Two hinges in the clamping loop of a pipe-welding head use the same pin. It goes in from the front and comes out for service.

Depths are from the front face of each hinge. All bores are reamed to 5 mm.

- Hinge A: fixed lug from 0 to 6.9 mm, swinging arm from 7 to 25 mm, fixed blind bore from 25.1 to 33.5 mm.
- Hinge B: fixed lug from 0 to 8 mm, swinging part from 8.2 to 25.8 mm, fixed lug from 26 to 33 mm, open behind.
- In each, an M3 set screw presses on the pin, 3.5 mm deep in A and 4 mm deep in B.
- The swinging part pulls sideways with up to 450 N, 16 mm deep in A and 7 mm deep in B.
- The hinge moves only when the head is fitted or removed, among dust and spatter.
- Yearly need: 300.

Bending sets the material. In hinge B the front lug takes 450 × 22.5/25.5 = 397 N. With the swinging part bearing 2 mm behind its front edge, that makes 397 × 6.2 = 2,460 N mm. On a 4.97 mm shank that gives 204 MPa. A soft free-cutting stainless would leave little in hand, and the set screw would bruise it. The pin is turned from 420 stainless, quenched and tempered to 30 HRC beforehand, so nothing distorts after turning.

The shank is 0.03 mm under the bores, to slide in by hand. At 33 mm it ends flush with the rear lug of hinge B and stays 0.5 mm short of the bottom in hinge A, so one length serves both. A head of 7.5 × 1.5 mm sets the depth. The tip has a 0.5 mm chamfer to find the second bore, and the head has an M3 thread for drawing the pin.

Hinge A is the reason for the thread: the bore is blind, the head lies flat on the lug, and a plain head would give no hold on a pin that dust or a mark from the set screw has bound. The thread is 3 mm deep, in a 2.5 mm hole 4 mm deep from the top of the head, so that a screw can draw the pin. With its drill point the hole ends 3 mm below the front face. The pin is solid under the middle of both set screws, and at 10.2 mm, where hinge B bends it most.

The model, in OpenSCAD:

```openscad
// Hinge pin. z = 0 is the hinge's front face, under the pin's head; depths run toward -Z.

$fn = 96;
eps = 0.01;

PITCH = 0.5;  // M3, ISO 261 coarse
PIN_D = 5;  // bore of the hinges
PIN_PLAY = 0.03;  // comes off the pin
HINGE_PIN_L = 33;
PIN_HEAD = [7.5, 1.5];  // diameter, height
CHAMFER = 0.5;

shank = PIN_D - PIN_PLAY;

// Blind tapped hole with its mouth at z = 0, running toward -Z.
module tapped(d, depth, pitch) {
    pilot = d - pitch;
    drilled = depth + 2 * pitch;
    rotate_extrude()
        polygon([
            [0, eps],
            [d / 2, eps],
            [d / 2, -depth],
            [pilot / 2, -depth],
            [pilot / 2, -drilled],
            [0, -drilled - pilot / 2 / tan(70)]
        ]);
}

module pin() {
    difference() {
        rotate_extrude()
            polygon([
                [0, PIN_HEAD[1]],
                [PIN_HEAD[0] / 2 - CHAMFER, PIN_HEAD[1]],
                [PIN_HEAD[0] / 2, PIN_HEAD[1] - CHAMFER],
                [PIN_HEAD[0] / 2, 0],
                [shank / 2, 0],
                [shank / 2, -HINGE_PIN_L + CHAMFER],
                [shank / 2 - CHAMFER, -HINGE_PIN_L],
                [0, -HINGE_PIN_L]
            ]);
        translate([0, 0, PIN_HEAD[1]])
            tapped(3, 3, PITCH);  // for a screw that draws the pin
    }
}

pin();
```
